The tower of a trailer mover tilts on a steel ball of 35.9 mm diameter, whose lower half sits in a cup. We need the part that closes over the upper half.

- It lies on the cup at the height of the ball's centre. A lock ring rests on it 10 mm higher.
- It sits in a steel bore of 50 mm and must drop in by hand.
- The neck above the ball ends in a journal of 29.96 mm, and the part has to be fitted over it.
- Loads: 0.45 kN upwards when the trailer lifts the machine, and up to 3.1 kN sideways, shared with the cup.
- Slow tilting of up to 10 degrees, greased at assembly, exposed to damp.
- One per machine, 1,000 a year.

Steel on steel would gall in a joint that moves slowly under load, so I choose phosphor bronze, turned from tube.

The ring is 10 mm high to meet the lock ring, and 49.88 mm outside, 0.12 mm loose in its bore. Its inside is a sphere of 18 mm radius, 0.05 mm larger than the ball's, which leaves room for grease.

The journal sets the opening: 30.4 mm passes over 29.96 and still closes well in over the ball. The remaining seat has a projected area of π × (18² − 15.2²) = 292 mm², so lifting the machine presses on it with 1.5 MPa. Even if it took the whole sideways load, that would be about 9 MPa. Small chamfers at both outer edges help it into the bore.

CAD program (CadQuery, mm):

```python
"""Ball joint cap. It lies on the race and closes over the ball."""

import cadquery as cq

SOCKET_BORE = 50
BALL_R = 18
BALL_CAP_H, BALL_CAP_BORE = 10, 30.4  # it passes over the journal
LOCK_PLAY = 0.06

r = SOCKET_BORE / 2 - LOCK_PLAY

cap = (
    cq.Workplane("XY")
    .circle(r)
    .extrude(BALL_CAP_H)
    .faces("<Z or >Z")
    .edges()
    .chamfer(0.5)
    .faces(">Z")
    .workplane(origin=(0, 0, 0))
    .hole(BALL_CAP_BORE)
    .cut(cq.Workplane("XY").sphere(BALL_R))
)

result = cap
```
